- Two of these brace the back of an open appliance bay, one at its foot and one at its head. The space between them stays open for a mains cord.
- Datum: x from the middle of the bay; heights from the end of the bay that the rail lies at; y from the bay's front edge.
- Side walls: inner faces at x = ±180, 15 mm thick, rear edges at y = 360.
- Room: a pull-out shelf reaches back to y = 318. An outlet on one wall starts 118 mm from the foot.
- Load: a 50 N sideways push at the head of the bay, 405 mm up, gives 20 N·m over four rail ends, or 5 N·m each.
- The edge toward the opening can be seen and touched.
- Needed: 6,000 a year.

A rail resists racking by its height, so I make it 80 mm high and leave the rest of the back open. It is a strip of 18 mm plywood, 360 mm long with square ends that bear flat against the walls. The visible edge gets 1 mm of edging, so the strip is sawn 79 mm high.

Each end takes one screw and one dowel on the strip's centre line: the dowel 24 mm from the outer edge, the screw 56 mm. The dowel stops the end from turning about the screw. When the joint is racked the worse way, the screw pulls at 24 mm from the edge it pivots on: 5,000 / 24 = about 210 N, which the 26 mm deep pilot is there for.

Both ends are drilled alike and measured from the outer edge, so one rail, turned over, serves at foot and head.

CAD program (OpenSCAD, mm):

```openscad
// Rear rail. Here y = 0 is the middle of its thickness, 351 mm behind the bay's front edge.

$fn = 96;

board_t = 15;
rail_t = 18;
band_t = 1;
width = 390;
inner_x = width / 2 - board_t;
rear_rail_h = 80;
dowel_d = 6;
dowel_edge = 19;
screw_pilot = 3;
side_screw_l = 40;
// from a rear rail's outer edge
rear_screw_z = 56;
rear_dowel_z = 24;

eps = 0.01;

// Blind hole into the +x end of the rail, at height z
module end_hole(d, depth, z) {
    translate([inner_x - depth, 0, z])
        rotate([0, 90, 0])
            cylinder(d = d, h = depth + eps);
}

module rail() {
    difference() {
        translate([-inner_x, -rail_t / 2, 0])
            cube([2 * inner_x, rail_t, rear_rail_h - band_t]);

        for (end = [0, 1])
            mirror([end, 0, 0]) {
                end_hole(dowel_d, dowel_edge, rear_dowel_z);
                end_hole(screw_pilot, side_screw_l - board_t + 1, rear_screw_z);
            }
    }
}

rail();
```
